Foil coils for a three-phase reactor are wound on sleeves, which are then slipped over the legs of its iron core. Each sleeve keeps its coil off the earthed iron.
- Datum: the leg's foot. The leg is 40 x 60 mm with square corners, stacked from glued blocks, and 124 mm high up to the yoke.
- The yoke is clamped down and must press on the leg alone.
- The coil is 100 mm high and 8 mm thick, and begins 12 mm above the datum. Its copper foil is 0.15 mm thick.
- Neighbouring legs are 40 mm apart, and their coils must stay 5.5 mm clear of each other.
- Insulation: 6 kV impulse, and at least 6.3 mm along surfaces from coil to iron.
- A cut-out on the coil trips at 145 °C.
- The leg carries alternating flux.
- 1,800 sleeves a year.

A metal sleeve round the leg would be a shorted turn, and many plastics soften at 145 °C. I wind the sleeve from glass cloth and heat-resistant resin on a mandrel, which gives a closed rectangular tube without a seam.

The bore is 41.2 x 61.2 mm, 0.6 mm clear on each side, because the leg's glued blocks never line up exactly. With only 0.3 mm on each side, the play would be lost at the corners: the bore's radius of 1 mm would leave the leg's square corners only 1 - 0.7 x √2 = 0.01 mm, so a block 0.05 mm out of line with the others would already jam the sleeve. With 0.6 mm, each block may lie 0.3 mm off the middle in both directions at once. The coil is wound on the sleeve, so I ask its designer to make it 45.2 x 65.2 mm inside.

The wall is 2 mm. The 6 kV impulse then stresses it with 3 kV/mm, which glass laminate withstands, and it stays stiff under the foil's tension. Outside, the corners have a radius of 3 mm, so that the thin foil is not creased. With the coils on, 40 - 2 x 10.6 = 18.8 mm remains between neighbours.

The sleeve is 123 mm long, 1 mm shorter than the leg, so the yoke cannot rest on it. It extends 12 mm below the coil and 11 mm above, well over the 6.3 mm needed along the surface.

The model, in build123d:

```python
"""Coil former."""

from build123d import *

LEG = 40
STACK = 60
LEG_H = 124
FORMER_PLAY = 0.6  # a side; with 0.3 the bore's round corners jam on the leg's square ones
FORMER_T = 2
FORMER_H = LEG_H - 1
CUT = Mode.SUBTRACT
CENTRE = ((0, 0),)


def pad(w, h, r, z, at=CENTRE, mode=Mode.ADD):
    """Rounded rectangles, extruded between the heights z."""
    with BuildSketch(Plane.XY.offset(min(z))) as outline:
        with Locations(*at):
            RectangleRounded(w, h, r)
    extrude(outline.sketch, amount=abs(z[1] - z[0]), mode=mode)


inner = 0
outer = FORMER_T
height = FORMER_H
bulge = 0

with BuildPart() as part:
    for off, more, mode in ((outer, bulge, Mode.ADD), (inner, 0, CUT)):
        pad(LEG + 2 * (FORMER_PLAY + off), STACK + 2 * (FORMER_PLAY + off) + more, 1 + off, (0, height), [(0, -more / 2)], mode)

result = part.part
```
